- Job: hold the lower end of a robot's main cable harness, which rises on the waist axis and twists 185° each way above this point.
- Datum: where the waist axis meets the flat underside of the base's deck.
- Harness: 25 mm across, upright on the axis, tied 135 mm below the deck with ties up to 6 mm wide.
- Deck: two M6 threads from below, both 53 mm forward of the axis, 12 and 28 mm to the left.
- A cable pipe's lip, 75.5 mm across, stands 5 mm down from the deck round the axis.
- Nine M12 cap screws have their heads under the deck, 18 mm across and 12 mm tall, evenly spaced 76 mm from the axis, one of them straight forward.
- Room: within 90 mm of the axis and 160 mm of the deck.
- Load: pulls of 60 N any way when the harness is handled.
- Dry, inside the base.
- 1,500 a year.

The tie point hangs 135 mm below the screws and 53 mm to one side, so the anchor is an L-shaped plate with its top bent over under the deck. Laser-cut and bent S235 needs no tool; zinc plating is enough in a dry base.

A 60 N sideways pull makes about 60 × 133 = 8,000 N·mm at the first screw hole. There the 22 mm strip is 15.4 mm wide net, and 4.76 mm plate sees 137 MPa. Plate of 3.04 mm would see 337 MPa and yield.

The leg starts 42 mm from the axis and clears the pipe's lip by 4 mm. The foot, 22 mm wide and ending 37 mm to the left, passes the two nearest M12 heads by 3 and 2.6 mm. The plate's face lies 12.5 mm to the right of the axis, so the harness rests on it while staying central. Two slots, 5 × 7 mm with a 16 mm bridge, take the tie. Corners inside and outside the L are rounded.

The part in OpenSCAD (millimetres):

```openscad
// Cable anchor. x points forward, y to the left and z up; the datum under the deck lies at z = 220.

$fn = 96;

eps = 0.01;
THICK_PLATE = 4.76;
CLEARANCE = 6.6;  // M6, ISO 273, medium

BASE_DECK = 220;
BUNDLE_R = 12.5;
TWIST_FOOT = 85;
ANCHOR_X = 53;
ANCHOR_HALF = 11;
ANCHOR_TOP = BASE_DECK - 2 * THICK_PLATE;
ANCHOR_FOOT = THICK_PLATE - BUNDLE_R;
ANCHOR_BOLTS = [12, 28];  // along y
ANCHOR_END = ANCHOR_FOOT + 45;
ANCHOR_BACK = -20;
CORNER_R = 4;

// Points of an arc from angle a to angle b
function arc(centre, r, a, b) =
    let (steps = $fn / 4)
    [for (i = [0:steps]) let (t = a + (b - a) * i / steps) centre + r * [cos(t), sin(t)]];

// Two slots for a cable tie, with a bridge between them under the cable.
module tie_slots(u, v, bridge, width = 3) {
    for (k = [-bridge / 2 - width, bridge / 2])
        translate([u + k, v - 3.5])
            offset(r = 1) translate([1, 1]) square([width - 2, 5]);
}

// The outline seen from the side, (x, z)
module front() {
    low = TWIST_FOOT - 11;
    high = TWIST_FOOT + 11;
    right = ANCHOR_X + ANCHOR_HALF;
    left = ANCHOR_X - ANCHOR_HALF;
    difference() {
        polygon(concat(
            arc([ANCHOR_BACK + CORNER_R, low + CORNER_R], CORNER_R, 180, 270),
            arc([right - 30, low + 30], 30, 270, 360),
            [[right, BASE_DECK + 1], [left, BASE_DECK + 1]],
            arc([left - 15, high + 15], 15, 0, -90),
            arc([ANCHOR_BACK + CORNER_R, high - CORNER_R], CORNER_R, 90, 180)
        ));
        tie_slots(0, TWIST_FOOT, 16, width = 5);
    }
}

// The section of the bent plate, (y, z); the inner radius is one thickness
module bent_plate() {
    hinge = [ANCHOR_FOOT, ANCHOR_TOP];
    bottom = TWIST_FOOT - 12;
    polygon(concat(
        [[-BUNDLE_R - THICK_PLATE, bottom]],
        arc(hinge, 2 * THICK_PLATE, 180, 90),
        [[ANCHOR_END, BASE_DECK], [ANCHOR_END, BASE_DECK - THICK_PLATE]],
        arc(hinge, THICK_PLATE, 90, 180),
        [[-BUNDLE_R, bottom]]
    ));
}

// What the rounded corners of the flange leave out, (x, y)
module flange_corners() {
    translate([ANCHOR_X, ANCHOR_END - CORNER_R])
        for (side = [0, 1])
            mirror([side, 0])
                translate([ANCHOR_HALF - CORNER_R, 0])
                    difference() {
                        square(CORNER_R + 1);
                        circle(CORNER_R);
                    }
}

difference() {
    intersection() {
        translate([ANCHOR_BACK - 1, 0, 0])
            rotate([90, 0, 90])
                linear_extrude(ANCHOR_X + ANCHOR_HALF - ANCHOR_BACK + 2) bent_plate();
        translate([0, ANCHOR_END + 1, 0])
            rotate([90, 0, 0])
                linear_extrude(ANCHOR_END + BUNDLE_R + THICK_PLATE + 2) front();
    }
    translate([0, 0, BASE_DECK - THICK_PLATE - eps])
        linear_extrude(THICK_PLATE + 2 * eps) {
            flange_corners();
            for (y = ANCHOR_BOLTS)
                translate([ANCHOR_X, y]) circle(d = CLEARANCE);
        }
}
```
